The electrics of a mobile robot are built on a backplate at the bench and pushed into their cabinet from the front as one unit. We need the frame that receives it. It stands on the cabinet's shelf between two steel posts 820 mm apart, under a roof 309 mm above the shelf; shelf and mid-width are the datum. The backplate is held by four M6 screws, 392 mm to either side, at 15 and 294 mm height. Its equipment reaches from 350 mm left to 372 right and from 62 to 262 mm up, and must pass through. The unit weighs about 10 kg and shakes with the vehicle. One per robot, 30 a year.

The frame has to leave the largest opening it can and still offer thread at the four corners. A single plate, laser cut from 6 mm S235, does both and needs no joints of its own.

It fills the space between posts, shelf and roof, 820 × 309 mm, and is welded to the posts and the shelf. The border is 30 mm wide, so the opening is 760 × 249 mm. The equipment passes with 8 mm to spare at its tighter side and 17 mm at the top. Cut corners of 10 mm stiffen the opening.

The M6 threads are tapped straight into the plate. Its 6 mm gives one diameter of thread, ample for 10 kg on four screws, and no nuts have to be held inside the cabinet.

The model, in CadQuery:

```python
"""Cabinet frame. The shelf's top lies at z = 1178 and mid-width at y = 0; the backplate lies against the face at x = 0."""

import cadquery as cq

PANEL = 3
HULL_Y = 410
STRIP_T = 6
SHELF_Z, CABINET_TOP, CABINET_BORDER = 1178, 1490, 30
BACKPLATE_SCREWS = [(y, z) for y in (-392, 392) for z in (SHELF_Z + 15, CABINET_TOP - 18)]


def pane(x0, x1, y0, y1):
    """A rectangular plate on the backplate's face."""
    return (
        cq.Workplane("YZ")
        .center((x0 + x1) / 2, (y0 + y1) / 2)
        .rect(x1 - x0, y1 - y0)
        .extrude(STRIP_T)
    )


def grown(box, by):
    return box[0] - by, box[1] + by, box[2] - by, box[3] + by


edge = (-HULL_Y, HULL_Y, SHELF_Z, CABINET_TOP - PANEL)
window = pane(*grown(edge, -CABINET_BORDER)).edges("|X").chamfer(10)
screws = cq.Workplane("YZ").pushPoints(BACKPLATE_SCREWS).circle(6 / 2).extrude(STRIP_T)

result = pane(*edge).cut(window).cut(screws)
```
